A fibre lies in one of three grooves in a plastic holder. A hinged flap presses foam onto it and is held down by magnets. A fingertip opens and shuts it for every cut.

Datum: hinge pin's axis, at mid-width; x toward the free edge, z up.
- Pin: 1.46 mm across, in lugs 15.9 mm apart.
- Holder's top face: z = -1.5, ending at x = 14.3. Between the lugs it drops to z = -2.1 from x = -1.7 to 2.1.
- Three 3 mm magnets flush with that face, at x = 11.7, y = -4.5, 0 and 4.5.
- Grooves along y at x = 3.8, 6.75 and 8.2. A 3 mm cord in the first stands up to z = -0.1.
- Foam pad: 6.2 x 14.5 mm, 4.5 mm thick, glued over the grooves; it should be squeezed by about 0.8 mm with no fibre in place.
- Damp fingers, no paint to wear off.
- 4,000 pieces a year, no press tool.

The magnets need a magnetic metal and the fingers a rustproof one, which leads to ferritic stainless 430. I cut it by laser from 0.8 mm sheet, bend it and polish it.

The foam needs 3.7 mm between flap and holder to be squeezed by 0.8 mm, so the sheet's underside runs at z = 2.2 over the grooves. That also clears the cord. At x = 9.6 the sheet steps down and lies flat on the holder, over the magnets' centres, where the pull is strongest.

Beyond the holder's edge, from x = 17.6, an 8 mm tab turns up by 32° with rounded corners, so a fingertip gets under it.

Two ears bend down to the pin, with 1.6 mm holes and 15.5 mm over their outsides, which leaves 0.2 mm to each lug. The holes' edges are only 0.6 mm from the bends, where two thicknesses, 1.6 mm, are usual, so holes cut in the flat sheet would be pulled oval. I leave them out of the laser cutting and drill them through both ears in line after bending. The sheet is cut back beside them so that the bends do not tear. All bends have an inside radius of one thickness.

CAD program (CadQuery, mm):

```python
"""Flap."""

from math import cos, radians, sin, tan
import cadquery as cq

HOLDER_TOP = 2.6
FLAP_PIN = (-6.3, 15.25, 4.1)
PIN_D = 1.5
FLAP_W, FLAP_T, FLAP_TOP, FLAP_EAR_R, FLAP_STEP, FLAP_KNEE = 15.5, 0.8, 2.6, 1.7, 9.6, 17.6
FLAP_TAB, FLAP_ANGLE, FLAP_CORNER, FLAP_RELIEF = 8, 32, 2, (0.8, 2)
FLAP_LOW = HOLDER_TOP + FLAP_T / 2 - FLAP_PIN[2]
SIDES = (-1, 1)


def round_bends(body, radius, points):
    """Fillet the edges across the sheet at these points in x and z."""
    edges = [body.edges(cq.selectors.NearestToPointSelector((x, 0, z))).val() for x, z in points]
    return body.newObject(edges).fillet(radius)


bend, tab = 1.5 * FLAP_T, radians(FLAP_ANGLE)  # radius in the middle of the sheet
half = FLAP_T / 2
miter = half * tan(tab / 2)
tip_x, tip_z = FLAP_KNEE + FLAP_TAB * cos(tab), FLAP_LOW + FLAP_TAB * sin(tab)

upper = [
    (FLAP_STEP + half, FLAP_TOP + half),
    (FLAP_STEP + half, FLAP_LOW + half),
    (FLAP_KNEE - miter, FLAP_LOW + half),
]
lower = [
    (FLAP_STEP - half, FLAP_TOP - half),
    (FLAP_STEP - half, FLAP_LOW - half),
    (FLAP_KNEE + miter, FLAP_LOW - half),
]
outline = [
    (-FLAP_EAR_R, FLAP_TOP + half),
    *upper,
    (tip_x - half * sin(tab), tip_z + half * cos(tab)),
    (tip_x + half * sin(tab), tip_z - half * cos(tab)),
    *reversed(lower),
    (-FLAP_EAR_R, FLAP_TOP - half),
]
flap = cq.Workplane("XZ").polyline(outline).close().extrude(FLAP_W / 2, both=True)
flap = round_bends(flap, bend + half, [upper[0], lower[1], lower[2]])
flap = round_bends(flap, bend - half, [lower[0], upper[1], upper[2]])
flap = flap.faces(">X").edges("<Y or >Y").fillet(FLAP_CORNER)

relief = (
    cq.Workplane("XY")
    .pushPoints([(FLAP_RELIEF[0] / 2, s * FLAP_W / 2) for s in SIDES])
    .rect(2 * FLAP_EAR_R + FLAP_RELIEF[0], 2 * FLAP_RELIEF[1])
    .extrude(2 * FLAP_TOP)
)
flap = flap.cut(relief)

ear = (FLAP_W - FLAP_T) / 2
bracket = (
    cq.Workplane("XY")
    .box(2 * FLAP_EAR_R, FLAP_W, FLAP_TOP + half, centered=(True, True, False))
    .edges("|X and >Z")
    .fillet(bend + half)
)
inside = (
    cq.Workplane("XY")
    .box(2 * FLAP_EAR_R, FLAP_W - 2 * FLAP_T, FLAP_TOP - half, centered=(True, True, False))
    .edges("|X and >Z")
    .fillet(bend - half)
)
flap = flap.union(bracket.cut(inside))

for s in SIDES:
    flap = flap.union(
        cq.Workplane("XZ", origin=(0, s * ear, 0)).circle(FLAP_EAR_R).extrude(half, both=True)
    )
flap = flap.cut(cq.Workplane("XZ").circle(PIN_D / 2 + 0.05).extrude(FLAP_W, both=True))

result = flap
```
